The camera's arm bolts flat to this turning end plate of a gimbal motor with four M2.5 screws on a 20 mm circle, entering up to 3 mm. Taking the top edge of the steel ring below it as datum (40 mm outside, 37.6 mm bore), the part centres that ring and spaces 22 magnets of 2.5 × 1 mm in its bore, tops 1.2 mm down; it bears on a bearing's inner ring, 10 to 11.6 mm across and 0.5 mm down, and holds a 10.03 mm shaft whose head, 12.8 × 1 mm, has its underside 2.7 mm up and may not stand proud. Fixed windings reach 0.3 mm above the datum between radius 12.1 and 16.7 mm, over a 35 mm core whose top is 1.2 mm below it; the loads are 0.11 N m and a 98 N pull, for 10,000 motors a year.

Aluminium 6061-T6 keeps the turning mass low and holds threads. Turning bore, hub face and spigot in one chucking keeps the ring true to the shaft; milling then adds the notches and screw holes.

The plate is 3 mm thick at the threads, 6.7 turns of M2.5, and its underside clears the windings by 0.5 mm. Beyond 25 mm across it thins to 2 mm, which saves mass.

An 11.6 mm hub touches the bearing's inner ring only. The shaft's head drops into a 13 × 1.1 mm counterbore and ends 0.1 mm below the face. Its underside takes the 98 N, so the press fit doesn't have to.

The spigot is 37.65 mm, 0.05 mm over the ring's bore. Its own bore of 35.6 mm passes the core by 0.3 mm. Twenty-two notches, 2.7 mm wide and 0.9 mm deep, set each magnet's pitch and height and key it against the torque.

CAD program (FreeCAD, mm):

```python
"""Rotor cap. The output face, with spigot, magnet comb and hub; origin in the face that meets the ring."""

import FreeCAD as App
import Part
from FreeCAD import Vector

MOTOR_D = 40
MOTOR_H = 17.8
CAP_H = 3.8
CAP_CHAMFER = 0.7
EDGE_BREAK = 0.1
LEAD_IN = 0.3
CAP_Z = MOTOR_H - CAP_H
SCREW_D = 2.5
SCREW_MOUTH_D = 2.7
SCREW_COUNT = 4
CAP_PCD = 20
PLATE_T = 3  # of the cap, at its threads
STATOR_Z = 6.8
SHEET_T = 0.2
SHEETS = 30
STACK_H = SHEETS * SHEET_T
STACK_MIDDLE = STATOR_Z + STACK_H / 2
POLES = 22
MAGNET_H = 6
MAGNET_W = 2.5
RING_BORE = 37.6
MAGNET_Z = STACK_MIDDLE - MAGNET_H / 2
BEARING_BORE = 10
BEARING_W = 4
INNER_RING_D = 11.6
UPPER_BEARING_Z = 9.5
TUBE_TOP = UPPER_BEARING_Z + BEARING_W
HEAD_T = 1
HEAD_SINK = 0.1  # below the cap's face
COUNTERBORE_D = 13
COUNTERBORE_DEPTH = HEAD_T + HEAD_SINK
CAP_BORE = BEARING_BORE
HUB_D = INNER_RING_D  # bears on the upper inner ring only
SPIGOT_D = RING_BORE + 0.05  # pressed into the ring
SPIGOT_BORE = 35.6
COMB_H = 0.9  # teeth that space and key the magnets
NOTCH_W = MAGNET_W + 0.2
WEB_T, WEB_BORE = 2, 25  # the cap is thinner outside its threads
HUB_DROP = CAP_Z - TUBE_TOP
NOTCH_DROP = CAP_Z - MAGNET_Z - MAGNET_H
SPIGOT_H = NOTCH_DROP + COMB_H

rim, bore, spigot, recess = MOTOR_D / 2, CAP_BORE / 2, SPIGOT_D / 2, COUNTERBORE_D / 2
head_seat = CAP_H - COUNTERBORE_DEPTH
section = [
    (bore, -HUB_DROP + EDGE_BREAK), (bore + EDGE_BREAK, -HUB_DROP),
    (HUB_D / 2, -HUB_DROP), (HUB_D / 2, CAP_H - PLATE_T),
    (WEB_BORE / 2, CAP_H - PLATE_T), (WEB_BORE / 2, CAP_H - WEB_T), (SPIGOT_BORE / 2, CAP_H - WEB_T),
    (SPIGOT_BORE / 2, -SPIGOT_H), (spigot - LEAD_IN, -SPIGOT_H), (spigot, -SPIGOT_H + LEAD_IN),
    (spigot, 0), (rim - EDGE_BREAK, 0), (rim, EDGE_BREAK),
    (rim, CAP_H - CAP_CHAMFER), (rim - CAP_CHAMFER, CAP_H),
    (recess + EDGE_BREAK, CAP_H), (recess, CAP_H - EDGE_BREAK),
    (recess, head_seat), (bore + LEAD_IN, head_seat), (bore, head_seat - LEAD_IN)]
points = [Vector(x, 0, z) for x, z in section]
profile = Part.Face(Part.makePolygon(points + points[:1]))
cap = profile.revolve(Vector(0, 0, 0), Vector(0, 0, 1), 360)

# one notch a magnet
notch = Part.makeBox(SPIGOT_D - SPIGOT_BORE, NOTCH_W, COMB_H,
                     Vector((SPIGOT_D + SPIGOT_BORE) / 4 - (SPIGOT_D - SPIGOT_BORE) / 2, -NOTCH_W / 2, -SPIGOT_H))
cap = cap.cut([notch.rotated(Vector(0, 0, 0), Vector(0, 0, 1), i * 360 / POLES) for i in range(POLES)])

mouth_h = (SCREW_MOUTH_D - SCREW_D) / 2  # 90 degree countersink
hole = Part.makeCylinder(SCREW_D / 2, PLATE_T - mouth_h, Vector(CAP_PCD / 2, 0, CAP_H - PLATE_T))
mouth = Part.makeCone(SCREW_D / 2, SCREW_MOUTH_D / 2, mouth_h, Vector(CAP_PCD / 2, 0, CAP_H - mouth_h))
screw = hole.fuse(mouth)
cap = cap.cut([screw.rotated(Vector(0, 0, 0), Vector(0, 0, 1), i * 360 / SCREW_COUNT) for i in range(SCREW_COUNT)])

result = cap
Part.show(result)
```
